Inside a humanoid robot's head, three cameras hang from this part and both halves of the head's shell are screwed to it. Sizes count from the neck's pitch axis, seen from above. It rests 128 mm above that axis on the top edges of two upright plates, which have M3 threads 41 mm ahead at ±48 mm, and 22 mm ahead at 31 mm to the left. The cameras stand 80 mm ahead in the middle, and 68 mm ahead at ±46 mm turned 30° outward; each has two M3 threads 16 mm apart, 2 mm behind its centre. The shell's posts bring M3 screws down at ±70 mm, 42 mm ahead and 36 mm behind. Inside, the shell is 178 mm wide and reaches 109 mm ahead and 98 mm behind, with round corners. The load is under 1 kg, but the cameras must keep their aim. Ten a year.

Aim matters more here than strength, so all three cameras bolt to one flat piece whose holes are drilled in one set-up. Their angles to each other then depend on no joint but their own screws. Those have 0.4 mm of play in their holes, 16 mm apart, so a camera can turn up to 1.4° either way until they are tight. The cameras are therefore calibrated after that.

A 6 mm plate of 6061 is enough. It gives the shell's screws 5 mm of thread without inserts, and it is stiff over the short distance from the supports to the cameras. Camera and support screws pass through plain holes from above, where they can be reached before the shell goes on.

The outline is 156 mm wide, which puts 6.5 mm of metal outside the shell's screws and leaves 11 mm to the shell on each side. In front it tapers and rounds off 98 mm ahead, over the cameras. Four windows lighten it, one at each side and two along the middle, and the bands between them join the cameras, supports and shell screws.

The part in CadQuery (millimetres):

```python
"""Sensor deck."""

import cadquery as cq

CLEARANCE = {2: 2.4, 2.5: 2.9, 3: 3.4, 4: 4.5, 5: 5.5, 6: 6.6, 8: 9}


def rect(u0, u1, v0, v1, r):
    """A block through the plate with upright edges of radius r."""
    return (
        cq.Workplane("XY", origin=((u0 + u1) / 2, (v0 + v1) / 2, SENSOR_DECK_Z))
        .rect(u1 - u0, v1 - v0)
        .extrude(HEAD_PLATE)
        .edges("|Z")
        .fillet(r)
    )


def both(half):
    """A symmetric outline from its right half, given from the bottom up."""
    return [*half, *((-x, y) for x, y in reversed(half))]


def grid(us, vs):
    return [(u, v) for u in us for v in vs]


NECK_X, FACE_Y, HEAD_PLATE, SENSOR_DECK_Z = 28, -38, 6, 128
BOLT_D = 3
SENSOR_DECK_BOLTS = [*grid((-48, 48), [FACE_Y - 3]), (NECK_X + 3, -22)]
CAMERA_PLACES = [
    cq.Location((x, y, 0), (0, 0, 1), turn)
    for x, y, turn in ((-46, -68, -30), (0, -80, 0), (46, -68, 30))
]
CAMERA_BOLTS = [
    (place * cq.Location((u, v, 0))).toTuple()[0]
    for place in CAMERA_PLACES
    for u, v in grid((-8, 8), [2])
]
FACE_SHELL_BOLTS, SKULL_BOLTS = (grid((-70, 70), [y]) for y in (-42, 36))

# Plate, with its side, rear and front corners rounded
deck = (
    cq.Workplane("XY", origin=(0, 0, SENSOR_DECK_Z))
    .polyline(both([(34, -98), (78, -62), (78, 46)]))
    .close()
    .extrude(HEAD_PLATE)
)
deck = deck.edges("|Z").edges(">>Y[1]").fillet(36)
deck = deck.edges("|Z").edges(">Y").fillet(10)
deck = deck.edges("|Z").edges("<Y").fillet(50)

# Windows
for s in (1, -1):
    u0, u1 = sorted((s * 38, s * 71))
    deck = deck.cut(rect(u0, u1, -33, 28, 9))
deck = deck.cut(rect(-24, 24, -66, -48, 8.5)).cut(rect(-24, 24, -30, 34, 9))

# Clearance holes, then tapped holes
deck = (
    deck.faces(">Z")
    .workplane(origin=(0, 0, 0))
    .pushPoints(SENSOR_DECK_BOLTS + CAMERA_BOLTS)
    .hole(CLEARANCE[BOLT_D])
    .faces(">Z")
    .workplane(origin=(0, 0, 0))
    .pushPoints(FACE_SHELL_BOLTS + SKULL_BOLTS)
    .hole(BOLT_D)
)

result = deck
```
